Sixteen of these make up a sand rover's wheel, as its cleats and its spokes. Radii are from the axle, and x runs along it from the rover's middle.

- The running edge lies at radius 80 mm, and must give grip in loose sand.
- Hub: slots 3.2 mm wide, from x = 131 to 138, ending on a boss of radius 12 mm; the hub's radius is 21 mm.
- A ring closes the slots at x = 138. Its rib stands 1.5 mm into them, between radii 14.1 and 15.3 mm, and must keep the part from coming out.
- Rim band: outer radius 68 mm, 1.5 mm thick, x = 70 to 102, with a slot 12.4 × 3.4 mm at x = 86 for each part.
- A housing of radius 31.5 mm fills the middle inward of x = 127.
- Load: in a drop, about 8.8 N m of bending where the part enters the hub.
- 64 a year.

Cleat and spoke can be one flat piece standing on edge, so I cut it by laser from 3 mm sheet. It needs no bend.

From the running edge it curls round the outer side and comes down to the hub as a leg 11 mm wide, 2 mm clear of the housing. The root is 6.9 mm deep. Its section modulus is 3 × 6.9² / 6 = 23.8 mm³, so 8.8 N m gives 370 MPa. That calls for 7075-T6, with a yield of about 470.

The root has 0.1 mm of play to the boss and to the ring. A notch takes the ring's rib and locks it. A tab, 12 mm long and 1.5 mm deep, stands in the band's slot, so the free end can't walk sideways.

The running edge is flat near the inner end and rounds off toward the outer face. A row of twelve 2.8 mm holes follows it. Anodising makes the blade dark.

CAD program (CadQuery, mm):

```python
"""Blade. x along the axle, y from it."""

import math
import cadquery as cq

WHEEL_R = 80
BLADE_T = 3
BLADE_TIP_X = 66
BLADE_NOSE_R = 5
WHEEL_FACE_X = 140
BLADE_LEG = 11
BLADE_HOLES, BLADE_HOLE_D, BLADE_HOLE_PITCH, BLADE_HOLE_INSET = 12, 2.8, 5.5, 5
TREAD_FLAT_X, TREAD_R, TREAD_CORNER_R, TREAD_ANGLE = 86, 80, 24, 31
BLADE_THROAT_R = 19
TAB_L = 12
BAND_R, BAND_T, BAND_X, BAND_W = 68, 1.5, 70, 32
HUB_X = 127
HUB_L = 11
HUB_D = 42
HUB_BOSS_D = 24
HUB_GROOVE_D = 30.8
HUB_SLOT_DEEP = 7
SOCKET_PLAY, SOCKET_LEAD, ROOT_FILLET = 0.1, 0.5, 0.5  # of a blade in its socket
RIB_D, RIB_BORE, RIB_H, RIB_PLAY = HUB_GROOVE_D - 2 * SOCKET_PLAY, 28.2, 1.5, 0.2
RING_X = HUB_X + HUB_L


def on_arc(x, y, radius, angle):
    """The point of a circle about (x, y) at an angle from +x."""
    return x + radius * math.cos(math.radians(angle)), y + radius * math.sin(math.radians(angle))


def tread_line(inset):
    """The blade's running edge, or a line that far inside it, from the inboard tip to the outer face."""
    crown = (TREAD_FLAT_X, WHEEL_R - TREAD_R)
    bend_y = on_arc(*crown, TREAD_R, 90 - TREAD_ANGLE)[1]
    corner_y = bend_y - TREAD_CORNER_R * math.cos(math.radians(TREAD_ANGLE))
    return (
        cq.Workplane("XY")
        .moveTo(BLADE_TIP_X + BLADE_NOSE_R, WHEEL_R - inset)
        .lineTo(TREAD_FLAT_X, WHEEL_R - inset)
        .threePointArc(
            on_arc(*crown, TREAD_R - inset, 90 - TREAD_ANGLE / 2),
            on_arc(*crown, TREAD_R - inset, 90 - TREAD_ANGLE),
        )
        .tangentArcPoint((WHEEL_FACE_X - inset, corner_y), relative=False)
    )


tread, holes = tread_line(0), tread_line(BLADE_HOLE_INSET).wire().val()
root, leg, hub, hook = HUB_BOSS_D / 2 + SOCKET_PLAY, WHEEL_FACE_X - BLADE_LEG, HUB_D / 2 + 0.5, RIB_BORE / 2 - RIB_PLAY
floor, lid, past_rib = RING_X - HUB_SLOT_DEEP, RING_X - SOCKET_PLAY, RIB_D / 2 + RIB_PLAY
notch = [(lid, past_rib + RIB_H), (lid - RIB_H, past_rib), (lid - RIB_H, hook), (lid, hook)]
foot = [
    (WHEEL_FACE_X, hub),
    (lid, hub),
    *notch,
    (lid, root + SOCKET_LEAD),
    (lid - SOCKET_LEAD, root),
    (floor + SOCKET_LEAD, root),
    (floor, root + SOCKET_LEAD),
    (floor, hub),
    (leg, hub),
    (leg, 45),
]

outline = tread
for point in foot:
    outline = outline.lineTo(*point)

blade = (
    outline
    .threePointArc(
        on_arc(leg - BLADE_THROAT_R, 45, BLADE_THROAT_R, 31),
        on_arc(leg - BLADE_THROAT_R, 45, BLADE_THROAT_R, 62),
    )
    .radiusArc((BAND_X + BAND_W, BAND_R), -40)
    .lineTo(BLADE_TIP_X + BLADE_NOSE_R + 1, BAND_R)
    .threePointArc((BLADE_TIP_X, (BAND_R + WHEEL_R) / 2), (BLADE_TIP_X + BLADE_NOSE_R, WHEEL_R))
    .close()
    .extrude(BLADE_T)
    .edges("|Z")
    .edges(cq.selectors.BoxSelector((floor - 0.1, hub - 0.1, 0), (lid + 0.1, hub + 0.1, BLADE_T)))
    .fillet(ROOT_FILLET)
)

tab = (
    cq.Workplane("XY")
    .box(TAB_L, 2 * BAND_T, BLADE_T, centered=(True, True, False))
    .edges("|Z")
    .fillet(SOCKET_LEAD)
    .translate((BAND_X + BAND_W / 2, BAND_R, 0))
)

drills = (
    cq.Workplane("XY")
    .pushPoints([holes.positionAt(k * BLADE_HOLE_PITCH / holes.Length()).toTuple() for k in range(BLADE_HOLES)])
    .circle(BLADE_HOLE_D / 2)
    .extrude(BLADE_T)
)

result = blade.union(tab).cut(drills)
```
